Four feet carry a sheet-steel cabinet on the deck of a wheeled machine, one in each corner post.

- Load: the cabinet weighs about 115 kg, and jolts while rolling may double that. Each foot takes 115 x 9.81 x 2 / 4 = 564 N downward.
- Datum: the deck's top face and the inner face of the post's end wall. The deck's edge lies 28.5 mm from that wall, and the wall carries on down past it.
- An M8 flange bolt, 18 mm across its flange, enters a nut fixed under the deck, 41.5 mm from the wall.
- The wall is 1.5 mm sheet, flat for a width of 32.5 mm beside its rounded corner. The bolt is in line with the middle of that flat.
- The foot is fixed to the post before the cabinet is lowered, and all four must then find their nuts.
- Rubber floor seals butt against both sides of the foot.
- Dry room, 5 to 40 °C; 600 a year.

The load comes down in the wall, but the deck ends 28.5 mm short of it, so the foot is a short cantilever. An angle of 5 mm S235, laser-cut and bent once, bridges the gap.

The load acts at the wall's face, 28.5 mm from the deck's edge. With a width of 30 mm the bending stress there is 564 x 28.5 / (30 x 5² / 6) = 129 MPa, little more than half the steel's yield. At 3 mm it would be 357 MPa, and the foot would bend.

The upright leg reaches 35 mm below the deck's top, in the free gap, and spreads the load over the thin wall. The width of 30 mm fits the wall's 32.5 mm flat.

The level leg runs 12 mm past the bolt's axis, 3 mm more than the bolt's flange needs. The hole is 10 mm for an M8 bolt: 1 mm of play all round lets all four feet of a welded cabinet meet their nuts.

The model, in build123d:

```python
"""Body bracket, the cabinet's foot. The origin is on the bolt's axis, at the deck's top; the inner face of the post's end wall is at y = -41.5."""

import math
from build123d import *

LENGTH = 1400
SHEET = 1.5
BRACKET_Y = 657
BRACKET_T = 5
BRACKET_W = 30
BRACKET_DROP = 35
BRACKET_TOE = 12
BRACKET_HOLE = 10
CUT = Mode.SUBTRACT
Z = Vector(0, 0, 1)
CENTRE = [(0, 0)]


def rounded(points, radii):
    """Lines through the points, with an arc at each inner point."""
    points = [Vector(*p) for p in points]
    edges, last = [], points[0]
    for before, corner, after, r in zip(points, points[1:], points[2:], radii):
        a, b = (before - corner).normalized(), (after - corner).normalized()
        half = math.radians(a.get_angle(b)) / 2
        start, end = corner + a * (r / math.tan(half)), corner + b * (r / math.tan(half))
        crest = corner + (a + b).normalized() * (r / math.sin(half) - r)
        edges += [Edge.make_line(last, start), Edge.make_three_point_arc(start, crest, end)]
        last = end
    return [*edges, Edge.make_line(last, points[-1])]


def folded(points, t=SHEET, radii=None, plane=Plane.XY):
    """Section of a folded sheet, from its middle line and its inside radii."""
    points = [Vector(*p) for p in points]
    radii = radii or [t] * (len(points) - 2)
    normals = [Z.cross(b - a).normalized() for a, b in zip(points, points[1:])]
    mitres = [normals[0], *((a + b) / (1 + a.dot(b)) for a, b in zip(normals, normals[1:])), normals[-1]]
    turns = [a.cross(b).Z for a, b in zip(normals, normals[1:])]
    edges, faces = [], []
    for side in (1, -1):
        faces.append([p + m * (side * t / 2) for p, m in zip(points, mitres)])
        edges += rounded(faces[-1], [r if turn * side > 0 else r + t for r, turn in zip(radii, turns)])
    edges += [Edge.make_line(faces[0][k], faces[1][k]) for k in (0, -1)]
    return plane * Face(Wire(edges))


def fold(points, start, end, plane=Plane.XY, t=SHEET, radii=None):
    """Folded sheet between two heights over the plane."""
    extrude(folded(points, t, radii, plane.offset(start)), end - start, dir=plane.z_dir)


def rod(d, start, end, plane=Plane.XY, at=CENTRE, mode=Mode.ADD):
    with BuildSketch(plane.offset(start)) as sketch:
        with Locations(*at):
            Circle(d / 2)
    extrude(sketch.sketch, end - start, dir=plane.z_dir, mode=mode)


def hole(d, start, end, plane=Plane.XY, at=CENTRE):
    rod(d, start, end, plane, at, CUT)


reach, t = LENGTH / 2 - SHEET - BRACKET_Y, BRACKET_T
with BuildPart() as part:
    fold([(t / 2 - reach, -BRACKET_DROP), (t / 2 - reach, t / 2), (BRACKET_TOE, t / 2)], -BRACKET_W / 2, BRACKET_W / 2, Plane.YZ, t)
    hole(BRACKET_HOLE, 0, t)

result = part.part
```
